A belt pulley outside a robot's wrist must drive a reducer inside it, and this part joins them; 120 a year. From its outer end, the pulley sits at 0 to 21 mm, a needle bearing of 20 mm bore runs directly on the part at 24 to 44 mm, a thin 20 x 32 x 7 ball bearing that locates it endwise at 66 to 73 mm, and the reducer's hollow input begins at 117 mm and is 62 mm long. Pulley and input have 20 mm bores with a flat 1.5 mm deep. It turns at up to 1,225 rpm and carries 59.5 N m at a stop, with a belt pull of 2.1 kN. The pulley is a press fit that takes 14 kN to seat, while the ball bearing bears only 2.3 kN.

The needles roll on the shaft itself, so it needs a hard skin: 16MnCr5, turned, case-hardened and ground. It is 20 mm in diameter and 178 mm long.

Torque passes by flats 1.5 mm deep, 21 mm long for the pulley and 65 mm for the reducer's input. At a stop the twist is about 50 MPa in the pulley's end, and the belt, 23.5 mm outside the needle bearing's middle, bends the shaft with 64 MPa.

Two circlip grooves hold the ball bearing's ring from both sides. Its seat is ground to 20.011 mm, tight enough not to creep but leaving the thin bearing its clearance.

Pressing the pulley on would send 14 kN through that bearing. So the end has an M8 thread, and a stud and nut draw the pulley on with the force closed inside the shaft. The stud bears 14,000 / 36.6 = 383 MPa. This end is left soft in hardening.

The model, in build123d:

```python
"""Cross shaft."""

from types import SimpleNamespace as Sizes
from build123d import *

def rounded_outline(outline):
    """A face from corners (u, v, radius)."""
    area = sum(a[0] * b[1] - a[1] * b[0] for a, b in zip(outline, outline[1:] + outline[:1]))
    with BuildSketch(mode=Mode.PRIVATE) as s:
        Polygon(*[p[:2] for p in outline[::1 if area > 0 else -1]], align=None)
        for u, v, radius in outline:
            if radius:
                fillet(s.vertices().sort_by_distance((u, v, 0))[0], radius)
    return s.sketch


PITCH = {3: 0.5, 4: 0.7, 5: 0.8, 6: 1, 8: 1.25, 10: 1.5, 12: 1.75, 16: 2, 20: 2.5, 24: 3}
TAP_DRILL = {3: 2.5, 4: 3.3, 5: 4.2, 6: 5, 8: 6.8, 10: 8.5, 12: 10.2, 16: 14, 24: 21}
FLAT = 1.5
STUD = 8
ABOVE = (Align.CENTER, Align.CENTER, Align.MIN)
CUT = Mode.SUBTRACT


def facing(way, x=0, y=0, z=0):
    """A plane through (x, y, z) that looks along way. Its own axes are (x, y) for +z, (x, z) for -y and (y, z) for +x; the second turns round for -z, +y and -x."""
    normal = [(1 if way[0] == "+" else -1) * (way[1] == axis) for axis in "xyz"]
    return Plane((x, y, z), x_dir=(0, 1, 0) if way[1] == "x" else (1, 0, 0), z_dir=normal)


def both(size):
    return -size, size


def disc(d, z0, z1, mode=Mode.ADD, at=((0, 0),), plane=Plane.XY):
    with Locations(*[plane.location * Pos(*spot, min(z0, z1)) for spot in at]):
        Cylinder(d / 2, abs(z1 - z0), align=ABOVE, mode=mode)


def block(xs, ys, zs, mode=Mode.ADD, plane=Plane.XY):
    with Locations(plane.location * Pos(sum(xs) / 2, sum(ys) / 2, sum(zs) / 2)):
        Box(*(abs(b - a) for a, b in (xs, ys, zs)), mode=mode)


def spun(profile, mode=Mode.ADD, plane=Plane.XY):
    """A profile (r, z) or (r, z, radius), revolved about the plane's normal."""
    section = plane.location * Plane.XZ.location * rounded_outline([(*p, 0)[:3] for p in profile])
    revolve(section, Axis(plane.origin, plane.z_dir), mode=mode)


def chamfered(profile, size=0.5):
    """A turned profile (r, z) with every outer corner broken."""
    pts, out = [Vector(p) for p in profile], []
    hand = sum(a.cross(b).Z for a, b in zip(pts, pts[1:] + pts[:1]))
    for a, p, b in zip(pts[-1:] + pts, pts, pts[1:] + pts[:1]):
        u, v = (p - a).normalized(), (b - p).normalized()
        square = p.X > 0 and abs(u.dot(v)) < 0.01 and u.cross(v).Z * hand > 0
        out += [p - u * size, p + v * size] if square else [p]
    return [(p.X, p.Y) for p in out]


def bolts(plane, spots, m, grip, length, rise=0, sunk=0):
    """Screws through a wall as thick as grip into the face that the plane lies on; with rise, into spacers of that height."""
    bite = STUD if rise else length - grip
    return Sizes(plane=plane, spots=spots, m=m, grip=grip, length=length, rise=rise, sunk=sunk, depth=bite + 2 * PITCH[m])


def threaded(*sets):
    """The tapped holes of bolted joints, drilled three pitches deeper."""
    for b in sets:
        disc(b.m, -b.depth, 0, CUT, b.spots, b.plane)
        disc(TAP_DRILL[b.m], -b.depth - 3 * PITCH[b.m], 0, CUT, b.spots, b.plane)


def flat_on(d, z0, z1):
    """The flat that drives a shaft along z."""
    block((d / 2 - FLAT, d), both(d), (z0, z1), CUT)


IDLE_COVER_Y = (-117, -155)
BEARINGS = {6002: (15, 32, 9), 6005: (25, 47, 12), 6006: (30, 55, 13), 6008: (40, 68, 15), 6012: (60, 95, 18), 6204: (20, 47, 14), 6804: (20, 32, 7)}
CIRCLIP = Sizes(name="circlip DIN 471 20 x 1.2", groove=19, width=1.3, t=1.2, outer=24.2)
SHAFT_D = 20
PULLEY_Y, PULLEY = {"A5": 181, "A6": -127}, Sizes(teeth=22, pitch=8, d=54.4, width=21, belt=3)
CHEEK_Y = 99
IDLE_EYE = Sizes(d=116, y=CHEEK_Y - 1, seat=17, shoulder=87)
TRUNNION = Sizes(d=BEARINGS[6012][0], length=42, flange=BEARINGS[6012][2] - IDLE_EYE.seat, top=7, room=0.2)  # from the cheek's face; room: behind the thin ball bearing


def grooved(r, *starts):
    """The points of circlip grooves along a shaft."""
    return [p for z in starts for p in ((r, z), (CIRCLIP.groove / 2, z), (CIRCLIP.groove / 2, z + CIRCLIP.width), (r, z + CIRCLIP.width))]


CROSS_Y, CROSS_LENGTH = PULLEY_Y["A6"] - PULLEY.width, 178
CROSS_BEARING = IDLE_COVER_Y[0] + TRUNNION.length - BEARINGS[6804][2] - CROSS_Y
CROSS_SEAT = BEARINGS[6804][0] + 0.011  # k5, which leaves the thin bearing its clearance
CROSS_CLIPS = (CROSS_BEARING - CIRCLIP.width, CROSS_BEARING + BEARINGS[6804][2])
DRAW_THREAD = bolts(facing("-z"), [(0, 0)], 8, 0, 14)  # in the cross shaft's end, for the stud that draws the pulley on


def cross_shaft():
    r, land = SHAFT_D / 2, CROSS_SEAT / 2
    body, before, behind = chamfered([(0, 0), (r, 0), (r, CROSS_LENGTH), (0, CROSS_LENGTH)]), *(grooved(r, z) for z in CROSS_CLIPS)
    return [*body[:-3], *before[:-1], (land, CROSS_BEARING), (land, CROSS_CLIPS[1]), *behind[1:], *body[-3:]], (0, PULLEY.width), (CROSS_LENGTH - 65, CROSS_LENGTH)


def make_turned_shaft(profile, *flats):
    with BuildPart() as p:
        spun(profile)
        for flat in flats:
            flat_on(SHAFT_D, *flat)
    return p.part


with BuildPart() as p:
    add(make_turned_shaft(*cross_shaft()))
    threaded(DRAW_THREAD)

result = p.part
```
